- Sits on a humanoid's foot and hinges it to the ankle's cross piece; two pushrods act on it from behind.
- Datum: ankle centre; x across, y forward, z up.
- Foot plate: top face at z -39, M5 threads at x ±21, y -14 and 22, and 5 mm dowels at x ±21, y 4.
- Cross: ends at y ±20, with 10 mm pins along y. They run in flanged bushes, 12 mm outside, flange 1 mm thick.
- Rods: joined to the ends of a 10.03 mm shaft along x, at y -42, z 0, and centred at x ±28. Each pushes or pulls with up to 1.5 kN, with the other or against it.
- The shin's fork swings about the pitch axis, between x 14 and 21 on each side. Its arms have ends of 13 mm radius round this axis, and run up past the ears to a bridge 40 mm above it.
- Roll ±25°, pitch 45° down and 40° up.
- 60 a year, used indoors.

Two ears for the roll pins and a seat for the rods' shaft must stay in line, so I mill all three in one piece of 7075.

The base is 56 × 50 × 12 mm, with four M5 × 20 screws and two dowels. The ears are 22 mm wide, which leaves 3 mm to the fork on each side. Their inner faces are 42.2 mm apart: the cross, two bush flanges and 0.1 mm of play at each end.

The front ear is 7 mm thick. The rear one runs back to y -52 and carries the rods' shaft as a press fit. Its foot is about 19 mm long and 22 mm wide. It is loaded most when one rod pushes and the other pulls: 2 × 1,500 × 28 = 84,000 N mm sideways, over 19 × 22²/6 = 1,530 mm³, gives 55 MPa. The corner where this foot joins the 12 mm base is stressed more, and is to be tested.

The pull at that corner sets the base's thickness. The foot lies behind the base, with no screw of its own, and both rods can pull it up together. Where the corner's radius runs out, at y -16.6, the rods' pull less the rear roll pin's hold gives 3,000 × 25.4 - 1,500 × 7.5 = 65,000 N mm. In a 6 mm base, over the foot's width, 22 × 6²/6 = 132 mm³, that would be 490 MPa: about the yield of 7075-T6, with nothing left for repeated steps. At 12 mm, 22 × 12²/6 = 528 mm³ brings this down to 123 MPa. The fork still has room: at 25° of roll its ends come down to z -20.7, above the base at z -27 and the screws' heads at z -22.

The 12 mm bush bore runs right through the rear ear, so the rear roll pin can be pushed in from behind. The shaft crosses this bore and goes in afterwards.

CAD program (build123d, mm):

```python
"""Ankle bracket. Two ears for the roll pins; the rear one runs back to carry the heel shaft. From the ankle."""

import math
from build123d import *

ANKLE_Z = 54
HEEL_BACK = 42
METRIC = {2: (0.4, 2.4, 3.8, 4.4, 1.5), 2.5: (0.45, 2.9, 4.5, 5.2, 2), 3: (0.5, 3.4, 5.5, 6.2, 2.5), 4: (0.7, 4.5, 7, 7.6, 3),
          5: (0.8, 5.5, 8.5, 9.5, 4), 6: (1, 6.6, 10, 11, 5), 8: (1.25, 9, 13, 14.5, 6)}
SLIP = 0.03
BRACKET_PINS = ((-21, 4), (21, 4))
PIN_D = 10
BUSH_D = 12
CROSS_L = 40
EAR_T = 7
EAR_R = 11
SOLE_T = 3
FOOT_T = 12
BRACKET_T = 12  # the rods' pull bends the base behind its rear screws
BRACKET_SCREWS = [(x, y) for x in (-21, 21) for y in (-14, 22)]


def outline(*corners):
    """A face through corners (u, v) or (u, v, radius)."""
    points, ends, edges = [Vector(c[0], c[1]) for c in corners], [], []
    for k, corner in enumerate(corners):
        here = points[k]
        back, on = (points[k - 1] - here).normalized(), (points[(k + 1) % len(points)] - here).normalized()
        radius, half = corner[2] if len(corner) > 2 else 0, math.acos(max(-1, min(1, back.dot(on)))) / 2
        run = radius / math.tan(half)
        ends.append((here + back * run, here + (back + on).normalized() * (radius / math.sin(half) - radius), here + on * run))
    for k, (start, middle, end) in enumerate(ends):
        if (end - start).length > 1e-6:
            edges.append(Edge.make_three_point_arc(start, middle, end))
        if (ends[(k + 1) % len(ends)][0] - end).length > 1e-6:
            edges.append(Edge.make_line(end, ends[(k + 1) % len(ends)][0]))
    return Face(Wire(edges))


def disc(d, u=0, v=0):
    return Face(Wire.make_circle(d / 2, Plane((u, v, 0))))


def oblong(u0, u1, v0, v1, r=0):
    return outline((u0, v0, r), (u1, v0, r), (u1, v1, r), (u0, v1, r))


def along_x(sketch, x0, x1, mode=Mode.ADD):
    """Extrudes a sketch drawn in y and z."""
    extrude(Plane.YZ.offset(x0) * sketch, x1 - x0, dir=(1, 0, 0), mode=mode)


def along_y(sketch, y0, y1, mode=Mode.ADD):
    """Extrudes a sketch drawn in x and z."""
    extrude(Plane.XZ.offset(-y0) * sketch, y1 - y0, dir=(0, 1, 0), mode=mode)


def along_z(sketch, z0, z1, mode=Mode.ADD):
    """Extrudes a sketch drawn in x and y."""
    extrude(Plane.XY.offset(z0) * sketch, z1 - z0, dir=(0, 0, 1), mode=mode)


CUT, KEEP = Mode.SUBTRACT, Mode.INTERSECT


def bored(places, d, depth):
    with Locations(*places):
        Cylinder(d / 2, depth, align=(Align.CENTER, Align.CENTER, Align.MAX), mode=CUT)


def cleared(places, thread, depth, sunk=0):
    bored(places, METRIC[thread][1], depth)
    if sunk:
        bored(places, METRIC[thread][3], sunk)


def dowelled(places, d, depth, fit, through=False):
    """Reamed holes; the drill goes on past a blind one."""
    bored(places, d + fit, depth)
    if not through:
        bored(places, d - 0.2, depth + 0.5)


low, ear = SOLE_T + FOOT_T - ANKLE_Z, CROSS_L / 2 + 1.1
top = low + BRACKET_T
with BuildPart() as bracket:
    along_x(outline((-40, low), (ear + EAR_T + 6, low), (ear + EAR_T, -12), (ear + EAR_T, EAR_R), (ear, EAR_R), (ear, top, 4.5), (-ear, top, 4.5), (-ear, EAR_R),
                    (-HEEL_BACK - 10, EAR_R, 9), (-HEEL_BACK - 10, -9, 6), (-40, top, 4.5)), -EAR_R, EAR_R)
    along_y(outline((-EAR_R, low), (EAR_R, low), (EAR_R, EAR_R, EAR_R - 1), (-EAR_R, EAR_R, EAR_R - 1)), -60, 60, KEEP)
    along_z(oblong(-28, 28, -21, 29, 6), low, top)
    along_y(disc(BUSH_D), -60, 60, CUT)
    along_x(disc(PIN_D, -HEEL_BACK), -EAR_R, EAR_R, CUT)
    cleared([Pos(x, y, top) for x, y in BRACKET_SCREWS], 5, BRACKET_T)
    dowelled([Pos(x, y, top) for x, y in BRACKET_PINS], 5, BRACKET_T, SLIP, through=True)

result = bracket.part
```
